- Driven pulley on the shaft of a cleaning robot's main brush.
- Datum: the outboard face of the shaft's 5 × 11 × 5 bearing, with outboard positive.
- Shaft end: 4.5 mm, from 0 to 5 mm, with a knurl 2.8 mm long and 4.7 mm over its crests.
- Belt: 2GT, 64 teeth, 4 mm wide, running from −3.1 to 0.9 mm. The motor's pulley has 14 teeth and a flange on the inboard side; the shafts are 39.5 mm apart, with 0.5 mm of adjustment.
- The bearing sits in a fixed boss 14 mm across, which rises from a wall at −4.3 mm to the datum.
- Room: 23.2 mm across. A cover lies from 2.1 to 3.7 mm, with an 8.2 mm hole on the axis.
- 0.15 N m at a jam, 1,400 rpm, some hair and dust.
- Yearly need: 150,000.

Belt length and shaft distance leave one tooth count for this end: 34, which gives 2.4:1. A jam then pulls the belt with 0.15 N m / 10.8 mm = 14 N.

That pull should not hang far out on a single bearing. So I hollow the pulley to 15.6 mm and set it over the bearing's boss. The belt's middle is then only 1.4 mm from the bearing's middle.

A 1.5 mm web closes the outboard side. From there a hub of 8 mm runs out through the cover's hole and covers the shaft's full 5 mm end, so that the knurl grips over its whole 2.8 mm. On the inside a 6.8 mm face touches the bearing's inner ring only.

One flange, 0.8 mm thick, is enough, on the outboard side, since the motor's pulley guards the other edge. With one flange the teeth draw straight out of the mould. Acetal wears well against the belt.

The part in build123d (millimetres):

```python
"""Roller pulley. z points outboard; the datum, the bearing's outboard face, lies at z = 5.9."""

import math
from build123d import *

DRAFT = 1
RIB_DRAFT = 0.6
PRESS = 0.04
LEAD_IN = 0.3
LAND = 2.8
KNURLED_D = 4.5
BELT_PITCH = 2
BELT_W = 4
BIG_PULLEY = 34
PULLEY_FLANGE = 0.75
CASING_DEPTH = 8
ROLLER_BEARING = (5, 11, 5)
DRIVE_SHANK = 10


def sin(a):
    return math.sin(math.radians(a))


def cos(a):
    return math.cos(math.radians(a))


def tan(a):
    return math.tan(math.radians(a))


def polar(r, a, about=(0, 0)):
    return (about[0] + r * cos(a), about[1] + r * sin(a))


def polygon(*corners):
    """A sketch through corners (x, y), or (x, y, radius) where they are rounded."""
    area = sum(a[0] * b[1] - a[1] * b[0] for a, b in zip(corners, corners[1:] + corners[:1]))
    face = Face(Wire.make_polygon([c[:2] for c in corners[:: 1 if area > 0 else -1]]))
    for x, y, r in (c for c in corners if len(c) > 2 and c[2]):
        face = face.fillet_2d(r, [face.vertices().sort_by_distance((x, y, 0))[0]])
    return Sketch([face])


def discs(d, *centres):
    return Sketch([Face(Wire.make_circle(d / 2, Plane((*c[:2], 0)))) for c in centres or [(0, 0)]])


def prism(sketch, z0, z1, draft=RIB_DRAFT, on=Plane.XY):
    """Solids that have the sketch's size at z0 and narrow toward z1. Faces up to 3 high go without draft, unless it is more than DRAFT."""
    base, solids = on.offset(z0), []
    way = on.z_dir * math.copysign(1, z1 - z0)
    for face in sketch.faces():
        solid = Solid.extrude(base * face, on.z_dir * (z1 - z0))
        if draft and (abs(z1 - z0) > 3 or abs(draft) > DRAFT):
            sides = [f for f in solid.faces() if abs(f.normal_at().dot(way)) < 0.5]
            solid = solid.draft(sides, Plane(base.origin, z_dir=way), draft)
        solids.append(solid)
    return solids


def pad(sketch, z0, z1, draft=RIB_DRAFT, on=Plane.XY, mode=Mode.ADD):
    add(prism(sketch, z0, z1, draft, on), mode=mode)


def pocket(sketch, z0, z1, draft=RIB_DRAFT, on=Plane.XY):
    pad(sketch, z0, z1, draft, on, Mode.SUBTRACT)


def spun(profile, arc=360, start=0):
    """The solid that a sketch of (radius, height) sweeps about z."""
    return Solid.revolve((Plane.XZ * profile).faces()[0], arc, Axis.Z).rotate(Axis.Z, start)


def holes(d, mouth, end, at=((0, 0),), on=Plane.XY, drafted=False):
    """The room of seats or pilot holes, each with a lead-in at its mouth. A drafted one keeps a straight land at its end."""
    way = math.copysign(1, end - mouth)
    taper = drafted * max(abs(end - mouth) - LEAD_IN - LAND, 0)
    r, land = (d / 2 + PRESS / 2 + taper * tan(RIB_DRAFT), [(d / 2, end - way * LAND)]) if taper else (d / 2, [])
    solid = spun(polygon((0, mouth), (r + LEAD_IN, mouth), (r, mouth + way * LEAD_IN), *land, (d / 2, end), (0, end)))
    return [on.location * Pos(*p[:2]) * solid for p in at]


def bore(d, mouth, end, at=((0, 0),), on=Plane.XY, drafted=False):
    add(holes(d, mouth, end, at, on, drafted), mode=Mode.SUBTRACT)


def pulley_radius(teeth):
    return teeth * BELT_PITCH / 2 / math.pi - 0.254  # 2GT


def pulley_outline(teeth):
    r = pulley_radius(teeth)
    return discs(2 * r) - discs(1.15, *(polar(r - 0.18, 360 * k / teeth) for k in range(teeth)))


BELT_Z, PULLEY_TOP, PULLEY_HUB, BEARING_Z = 2.8, CASING_DEPTH - 0.3, 8, 0.9
FLANGE_FACES = (BELT_Z - 0.1, BELT_Z + BELT_W + 0.1)  # one flange on each pulley, on opposite sides of the belt

_, seat, width = ROLLER_BEARING
web = width + 1.2
with BuildPart() as p:
    pad(pulley_outline(BIG_PULLEY), BELT_Z - 0.6, PULLEY_TOP, 0)
    pad(discs(2 * (pulley_radius(BIG_PULLEY) + PULLEY_FLANGE)), FLANGE_FACES[1], PULLEY_TOP)
    pocket(discs(seat + 4.6), BELT_Z - 0.6, web)
    pad(discs(6.8), web, BEARING_Z + width)
    pad(discs(PULLEY_HUB), PULLEY_TOP, BEARING_Z + DRIVE_SHANK)
    bore(KNURLED_D - PRESS, BEARING_Z + width, BEARING_Z + DRIVE_SHANK)

result = p.part
```
